Two leaf chains hoist a fork carriage, and both end at one bracket on the back of the carriage's lower cross beam. Design that bracket; 300 a year.

Datum: the beam's rear face and the centreline, in mm.

- The beam is 120 high, and the bracket welds to its rear face near the lower edge.
- Chain bolts: M20, upright, 21 behind the beam and 75 to each side of the centreline. Nuts 30 across flats sit above and below.
- Each chain pulls upward with up to 12 kN, when the relief valve opens.
- As the carriage travels, the bracket passes a fixed collar round the lift ram. The collar is 104 wide with R50 corners and comes to 31 behind the beam.
- Indoor use, with frequent lifts.

The bolts stand only 21 mm off the beam, so a single flat plate across both is enough, without gussets. At the weld it is 210 mm wide and 25 mm thick, with a section modulus of 21,875 mm³. Two chains at 12 kN bring 504,000 Nmm, or 23 MPa. That is low on purpose, since every lift loads this weld.

The plate reaches 43 mm back from the beam. That puts 22 mm behind each bolt's centre and gives the nuts a full seat. Towards the beam, a nut's corner still clears by nearly 4 mm, but the weld has to fit into that gap too. An ordinary fillet on plate this thick, 6 mm or more, would run more than 2 mm under the nuts, so the plate's edge at the beam has a 6 mm bevel at 45° above and below, which stops 4 mm short of the bolt holes. The nuts' corners still overlap the filled bevels by about 2 mm, so the welds must be ground flush with the plate there, with nothing left standing more than 3 mm out from the beam. Two welds 6 mm deep have a section modulus of 210 × (25³ − 13³) / (6 × 25) = 18,799 mm³, which makes 27 MPa.

Between the bolts the plate must let the ram's collar through. I cut it back there to 26 mm from the beam, which clears the collar by 5 mm, and slope the sides of the notch.

It is plasma-cut from S355 plate, the two 22 mm bolt holes are drilled and the bevels are milled.

The model, in build123d:

```python
"""Chain lug. x runs forward, with the beam's rear face at x = 875; y = 0 is the centreline and z = 0 the plate's underside."""

import math
from build123d import *

CLEAR = {3: 3.4, 4: 4.5, 5: 5.5, 6: 6.6, 8: 9, 10: 11, 12: 13.5, 14: 16, 20: 22}
Z = Vector(0, 0, 1)


def grid(us, vs):
    return [(u, v) for u in us for v in vs]


def both(y):
    return (-y, y)


RAIL_D = 150
MAST_X = 825
RAIL_FRONT = MAST_X + RAIL_D / 2
CHAIN_R = 62
FREE_RAM_X = 792
FREE_CHAIN_Y = 75
CARRIAGE_T = 25
CARRIAGE_BEAM_T = 25


def trace(points, closed=False):
    """Lines through the corners (u, v), rounded where a corner is (u, v, radius)."""
    runs = []
    for k, point in enumerate(points):
        here = Vector(*point[:2])
        if len(point) < 3 or not point[2]:
            runs.append([here])
            continue
        a, b = ((Vector(*points[(k + step) % len(points)][:2]) - here).normalized() for step in (-1, 1))
        half = math.radians(a.get_angle(b)) / 2
        reach = point[2] / math.tan(half)
        runs.append([here + a * reach, here + (a + b).normalized() * (point[2] / math.sin(half) - point[2]), here + b * reach])
    edges = []
    for run, after in zip(runs, runs[1:] + runs[:closed]):
        if len(run) == 3:
            edges.append(Edge.make_three_point_arc(*run))
        if (after[0] - run[-1]).length > 1e-6:
            edges.append(Edge.make_line(run[-1], after[0]))
    return Wire(edges)


def outline(*points):
    area = sum(a[0] * b[1] - a[1] * b[0] for a, b in zip(points, points[1:] + points[:1]))
    return Face(trace(points if area > 0 else points[::-1], closed=True))


def symmetric_y(*half):
    """An outline from its half on the side of +v."""
    return outline(*half, *((p[0], -p[1], *p[2:]) for p in half[::-1]))


def holes(points, d, plane=Plane.XY):
    with Locations(*(plane.location * Pos(*p) for p in points)):
        Hole(d / 2)


def shape(part):
    return part.part.solid()


def plate(face, t, *drilled):
    """A flat plate on z = 0 with its holes, given as (places, diameter)."""
    with BuildPart() as part:
        extrude(face, t, dir=Z)
        for points, d in drilled:
            holes(points, d)
    return shape(part)


BEAM_X = RAIL_FRONT - CARRIAGE_BEAM_T

face = symmetric_y((BEAM_X, 105), (832, 105, 15), (832, 56, 6), (849, 46, 6))

with BuildPart() as part:
    add(plate(face, CARRIAGE_T, (grid([FREE_RAM_X + CHAIN_R], both(FREE_CHAIN_Y)), CLEAR[20])))
    chamfer(part.edges().filter_by(Axis.Y).group_by(Axis.X)[-1], 6)  # for the welds to the beam, ground flush under the nuts

result = shape(part)
```
